Each end of a wound stator needs a piece that keeps the copper off the steel and carries the wire ends. Heights are in mm from the stack's end face, radii from the shaft axis.
- Stack: 54 outside, 29 bore, twelve teeth 3.8 wide at every 30 degrees, slots out to 24.1 beside a tooth and 24.9 midway between two. Notches 2.2 wide, from radius 25.3 outward, at 90, 210 and 330 degrees. Slot liners stand out 1.
- Coils lie between radii 15.85 and 23.85, 1.4 deep inside and 3.5 outside.
- Two 0.8 pins on every tooth at the rear, and on the top tooth at the front, 25.05 out along its centre line and 3.2 either side of it, pressed in.
- At the rear, a ring board lies at height 5, with 1.1 holes at radius 24.7, at 0, 180 and 240 degrees.
- Leads leave along the 90 degree notch. At the front, at 270 degrees, a 2.6 wide housing rib reaches in to radius 25.4 and clocks the stator.
- Housing bore 53 in front of the stack, 53.9 round it and behind. The front bore has a flute 0.4 deep at 180 degrees, for a gate vestige up to 0.5 proud. Winding up to 145 °C; pins are soldered.
- 20,000 a year, two per motor.

With 145 °C in service and soldering on top, the material is PPS-GF40. The fine walls and the quantity make it a moulding, and one shape serves both ends, so there is one mould. Its gate goes on the rim at 0 degrees: at the front, where the piece is turned over, the vestige lies in the housing's flute, and at the rear the bore leaves it 0.7 mm.

A 1 mm plate repeats the teeth and slots, and the liners end flush with it. On each tooth two fences hold the coil. The inner one is 3.2 mm high, against 1 + 1.4 = 2.4 mm of plate and wire. The outer one is 5 mm, against 4.5, and its top also carries the board.

The outer fences rise from posts, 9 mm wide and 3.4 mm high, which hold the pins in holes 2.4 mm deep. The plastic beside a pin is only about 0.5 mm, so pressing them in needs care.

Two pegs, 2 mm long, enter the stack's notches at 210 and 330 degrees. They mirror about the vertical, so the piece also fits turned over. Three thin pegs, unevenly spaced, let the board go on one way only. Notches at 90 and 270 degrees pass the leads and the rib.

The part in CadQuery (millimetres):

```python
"""End insulator."""

import math
import cadquery as cq

BREAK = 0.2
KEY_RIB_W = 2.6
TEETH, STATOR_D, STATOR_BORE = 12, 54, 29
TOOTH_W, TOOTH_NECK, SLOT_FLOOR, SLOT_MOUTH, TIP_T = 3.8, 15.6, 24.1, 1.8, 0.5
SLOT_R = 0.4
LINER_T = 0.2
NOTCH_W, NOTCH_AT, LEAD_NOTCH, PEG_NOTCHES = 2.2, 25.3, 90, (210, 330)  # channels behind three teeth, for the brake leads and the insulators' pegs
INSULATOR_D, INSULATOR_T, FENCE_T, FENCE_H, INNER_FENCE_H, PEG_T, PEG_H, MOULD_DRAFT = 52.5, 1, 1.1, 5, 3.2, 0.85, 2, 0.75
OUTER_FENCE_W, INNER_FENCE_W, POST_W, POST_H = 4.2, 4, 9, 3.4
PIN_D = 0.8
PIN_AT = 25.05
PIN_PITCH = 6.4
PIN_DEPTH = 2.4
BOARD_PEGS = (0, 180, 240)
BOARD_PEG_D = 1
BOARD_PEG_H = 2
FIRST_COIL = 90


def polar(radius, degrees):
    return radius * math.cos(math.radians(degrees)), radius * math.sin(math.radians(degrees))


def swung(point, degrees):
    c, s = polar(1, degrees)
    return point[0] * c - point[1] * s, point[0] * s + point[1] * c


def outline(points):
    """A closed outline through points; a third number rounds that corner."""
    wire = cq.Wire.makePolygon([cq.Vector(p[0], p[1], 0) for p in points], close=True)
    rounded = [p[:2] for p in points if len(p) == 3]
    corners = [v for v in wire.Vertices() if any(math.dist(v.toTuple()[:2], p) < 1e-5 for p in rounded)]
    return wire.fillet2D(SLOT_R, corners)


HALF_PITCH = 180 / TEETH
TOOTH_ANGLES = [FIRST_COIL - 2 * HALF_PITCH * k for k in range(TEETH)]
SLOT_SIDE = [(STATOR_BORE / 2 + TIP_T, -SLOT_MOUTH / 2), *[swung((radius, TOOTH_W / 2), -HALF_PITCH) for radius in (TOOTH_NECK, SLOT_FLOOR)]]
SLOT_APEX = (SLOT_FLOOR / math.cos(math.radians(HALF_PITCH)), 0)
SLOT_WALL = [*SLOT_SIDE, SLOT_APEX, *[(x, -y) for x, y in SLOT_SIDE[::-1]]]  # from tip to tip, about the slot's centre line
SLOT_CORNERS = [(STATOR_BORE / 2 - 1, -SLOT_MOUTH / 2), SLOT_WALL[0], *[(*p, SLOT_R) for p in SLOT_WALL[1:-1]], SLOT_WALL[-1], (STATOR_BORE / 2 - 1, SLOT_MOUTH / 2)]
PIN_PAIR = [(PIN_AT, side * PIN_PITCH / 2) for side in (1, -1)]  # a coil's start and end, about its tooth's centre line
PIN_POINTS = [swung(p, a) for a in TOOTH_ANGLES for p in PIN_PAIR]
FENCE_AT = SLOT_FLOOR + 0.05
BOARD_PEG_POINTS = [polar(FENCE_AT + FENCE_T / 2, a) for a in BOARD_PEGS]
INSULATOR_NOTCHES = [(NOTCH_W, LEAD_NOTCH), (KEY_RIB_W + BREAK, 270)]


def notch_corners(width, angle):
    far = STATOR_D / 2 + 0.5
    return [(*swung(p, angle), *p[2:]) for p in [(NOTCH_AT, -width / 2, SLOT_R), (far, -width / 2), (far, width / 2), (NOTCH_AT, width / 2, SLOT_R)]]


def prism(wire, height):
    return cq.Workplane("XY").add(wire).toPending().extrude(height)


def toothed_ring(outside, bore, thickness):
    ring = cq.Workplane("XY").circle(outside / 2).circle(bore / 2).extrude(thickness)
    slot = prism(outline(SLOT_CORNERS), thickness)
    for k in range(TEETH):
        ring = ring.cut(slot.rotate((0, 0, 0), (0, 0, 1), HALF_PITCH * (2 * k + 1)))
    return ring


def make_end_insulator():
    posts = (
        cq.Workplane("XY")
        .workplane(offset=INSULATOR_T)
        .polarArray(FENCE_AT + POST_W / 2, 0, 360, TEETH)
        .rect(POST_W, POST_W)
        .extrude(POST_H - INSULATOR_T)
        .intersect(cq.Workplane("XY").circle(INSULATOR_D / 2).extrude(POST_H))
    )
    insulator = toothed_ring(INSULATOR_D, STATOR_BORE + 0.2, INSULATOR_T).union(posts)
    for notch in INSULATOR_NOTCHES:
        insulator = insulator.cut(prism(outline(notch_corners(*notch)), POST_H))

    outer_fences = (
        cq.Workplane("XY")
        .workplane(offset=POST_H)
        .polarArray(FENCE_AT + FENCE_T / 2, 0, 360, TEETH)
        .rect(FENCE_T, OUTER_FENCE_W)
        .extrude(FENCE_H - POST_H, taper=MOULD_DRAFT)
    )
    inner_fences = (
        cq.Workplane("XY")
        .workplane(offset=INSULATOR_T)
        .polarArray(TOOTH_NECK + LINER_T - FENCE_T / 2, 0, 360, TEETH)
        .rect(FENCE_T, INNER_FENCE_W - 2 * LINER_T)
        .extrude(INNER_FENCE_H - INSULATOR_T, taper=MOULD_DRAFT)
    )
    insulator = insulator.union(outer_fences).union(inner_fences)

    peg = (
        cq.Workplane("XY")
        .workplane(invert=True)
        .placeSketch(cq.Sketch().rect(PEG_T, NOTCH_W - 0.1).vertices().fillet(SLOT_R))
        .extrude(PEG_H, taper=MOULD_DRAFT)
        .translate((NOTCH_AT + 0.05 + PEG_T / 2, 0, 0))
    )
    for angle in PEG_NOTCHES:
        insulator = insulator.union(peg.rotate((0, 0, 0), (0, 0, 1), angle))

    board_pegs = (
        cq.Workplane("XY")
        .workplane(offset=FENCE_H)
        .pushPoints(BOARD_PEG_POINTS)
        .circle(BOARD_PEG_D / 2)
        .extrude(BOARD_PEG_H)
        .faces(">Z")
        .edges()
        .chamfer(0.25)
    )
    pins = (
        cq.Workplane("XY")
        .workplane(offset=POST_H - PIN_DEPTH)
        .pushPoints(PIN_POINTS)
        .circle(PIN_D / 2)
        .extrude(PIN_DEPTH)
    )
    return insulator.union(board_pegs).cut(pins)


result = make_end_insulator()
```
